- Keeps an aluminium piston, 15.6 mm across, from touching the honed and anodised 16 mm bore of an air cylinder.
- Sits in the middle of the piston, on two steps 13.46 mm across and 0.6 mm long, one at each end. The shoulders outside them are 3.9 mm apart.
- Between the steps lies a brittle magnet, 13 mm across, which the ring must bridge without loading it. Switches outside must still sense it.
- Slides 80 mm at up to 0.8 m/s in light grease, -5 to 60 °C. A separate guide carries the tool, so only small side loads arrive here.
- 3,000 a year.

A bearing ring over a magnet must be non-magnetic and kind to an anodised bore; acetal is both, and needs little grease.

The outside is 15.9, so it runs with 0.1 of play in the 16 bore and still stands 0.15 proud of the piston all round. That tenth has to be held, which is why the ring is turned rather than moulded.

Its bore is 13.5, a close slide on the 13.46 steps and 0.25 clear of the magnet. Side load therefore goes from bore to ring to steps and never through the magnet.

At 3.7 long it has 0.2 of end play between the shoulders, so clamping the piston can't squeeze it, and it always rests on both steps. The outer edges are chamfered by 0.3 to ride over the grease instead of scraping it off. The ring is left whole, since the piston's parts are stacked from the end and nothing needs to spring over a flange.

CAD program (CadQuery, mm):

```python
"""Guide ring."""

import cadquery as cq

BORE = 16
LEAD = 0.3  # lead-ins, on the radius
PLAY = 0.1  # where a turned piece only lies in its place, or a plastic one runs
FLOAT = 0.2  # round a moulded piece, or where several tolerances add up
RING_BORE, RING_SEAT = 13.5, 0.6  # the guide ring bridges the magnet, on a step of each half
MAGNET_T = 2.5
HUB_L = (MAGNET_T + FLOAT) / 2
RING_L = 2 * (RING_SEAT + HUB_L) - FLOAT

result = (
    cq.Workplane("XY")
    .circle((BORE - PLAY) / 2)
    .extrude(RING_L)
    .edges("%CIRCLE")
    .chamfer(LEAD)
    .cut(cq.Workplane("XY").circle(RING_BORE / 2).extrude(RING_L))
)
```
